A track trolley is tied to a floor-running robot by one upright pin, which must slide 94 mm, swivel, and let the trolley nod 2°. It runs in two Ø40 bushes that measure 93 mm over their flanges. Above, two lugs with 52 mm between them hold a Ø20 cross pin, 5 mm below the underside of the trolley's floor; the head sits in a window 63 mm long in that floor, and a wheel passes 14.5 mm above the underside. At worst the trolley pulls with 2.5 kN at the cross pin, 111 mm above the bushes, and pushes with 3.9 kN across, 359 mm above them. Damp barn air; 80 a year.

The side force rules: 3.9 x 0.359 and 2.5 x 0.111, at right angles, make 1.43 kN m at the upper bush. On Ø40 that is about 230 MPa, which C45 bears; a Ø30 pin would see 540.

The pin is turned against the tailstock, and its shank is ground to 39.96 for the bushes. The shank is 187 mm long, which is the 93 mm of bushes plus 94 of travel. A Ø50 shoulder stops it at the top, and an M12 thread in the foot takes a stop washer. A grinding wheel can't cut a sharp corner between shank and shoulder, so they meet in an undercut DIN 509 F1 x 0.2, with a radius of 1 mm and 0.2 mm deep. There the side force still makes 3.9 x 0.265 = 1.03 kN m, about 170 MPa on the Ø39.56 that is left, before the notch is counted; a sharp corner would be a worse notch. The upper bush has a chamfer of 0.6 mm at its mouth, which clears the radius when the shoulder lands on it.

From the shoulder a cone widens to a Ø62 head, which ends 12 mm above the floor's underside, clear of the wheel. Two flats 48 mm apart leave room for a 1.5 mm bush flange on each side between the lugs. A Ø23 cross bore is reamed for those bushes. The shank is kept free of zinc and greased.

The model, in build123d:

```python
"""King pin. The origin is level with the underside of the trolley's base; its ground shank is kept greased."""

import math
from build123d import *

PITCH = {3: 0.5, 4: 0.7, 5: 0.8, 6: 1, 8: 1.25, 10: 1.5, 12: 1.75, 16: 2}
RUNNING_PLAY = 0.04
ROCKER_PIN_D = 20
KING_D = 40
KING_COLLAR = (50, 22)
KING_L = 209
KING_UNDERCUT = (1, 0.2, 2.5, 1.8)  # DIN 509 F1 x 0.2: radius, depth, width along the shank and across the shoulder
KING_HEAD_D, KING_HEAD_ZS, KING_FLATS = 62, (-10, 12), 48
CROSS_PIN_Z = -5
UP = (0, 0, 1)
DOWN = (0, 0, -1)
RIGHT = (1, 0, 0)
STANDING = (Align.CENTER, Align.CENTER, Align.MIN)
HANGING = (Align.CENTER, Align.CENTER, Align.MAX)
SIDES = (-1, 1)


def tan(angle):
    return math.tan(math.radians(angle))


def at(point, way=UP, x=None):
    """A place whose z axis points the given way."""
    return Plane(origin=point, z_dir=way, x_dir=x).location


def drill(points, d, depth, way=UP):
    """Holes that start at the points, on a face that looks the given way."""
    with Locations(*[at(p, way) for p in points]):
        Cylinder(d / 2, depth, align=HANGING, mode=Mode.SUBTRACT)


def tap_blind(points, d, depth, way=UP):
    """Blind threads, with their core holes three pitches deeper."""
    core, deep = (d - PITCH[d]) / 2, depth + 3 * PITCH[d]
    with Locations(*[at(p, way) for p in points]):
        Cylinder(d / 2, depth, align=HANGING, mode=Mode.SUBTRACT)
        Cylinder(core, deep, align=HANGING, mode=Mode.SUBTRACT)
        with Locations(at((0, 0, -deep), DOWN)):
            Cone(core, 0, core / tan(59), align=STANDING, mode=Mode.SUBTRACT)


def outline(*points):
    """A polygon in the sketch, whichever way round its corners are given."""
    area = sum(a[0] * b[1] - b[0] * a[1] for a, b in zip(points, points[1:] + points[:1]))
    Polygon(*(points if area > 0 else points[::-1]), align=None)


def king_pin_blank():
    """The turned shape, with an undercut where the ground shank meets its shoulder."""
    r, head, (collar_d, collar_h), (low, top) = (KING_D - RUNNING_PLAY) / 2, KING_HEAD_D / 2, KING_COLLAR, KING_HEAD_ZS
    radius, depth, width, reach = KING_UNDERCUT
    root, start, corner = r - depth, -collar_h - width, reach * tan(8) - collar_h
    with BuildPart() as pin:
        with BuildSketch(Plane.XZ) as section:
            outline((0, -KING_L), (r - 1.5, -KING_L), (r, 3 - KING_L), (r, start), (root, start + depth / tan(15)), (root, corner), (root + reach, -collar_h),
                    (collar_d / 2, -collar_h), (head, low), (head, top), (0, top))
            fillet(section.vertices().sort_by_distance((root, corner))[0], radius)
        revolve(axis=Axis.Z)
    return pin.part


with BuildPart() as pin:
    add(king_pin_blank())
    with Locations(*[(s * (KING_FLATS + KING_D) / 2, 0, 0) for s in SIDES]):
        Box(KING_D, KING_HEAD_D, KING_HEAD_D, mode=Mode.SUBTRACT)
    drill([(KING_FLATS / 2, 0, CROSS_PIN_Z)], ROCKER_PIN_D + 3, KING_FLATS, RIGHT)  # seat of the bushes
    tap_blind([(0, 0, -KING_L)], 12, 24, DOWN)

result = pin.part
```
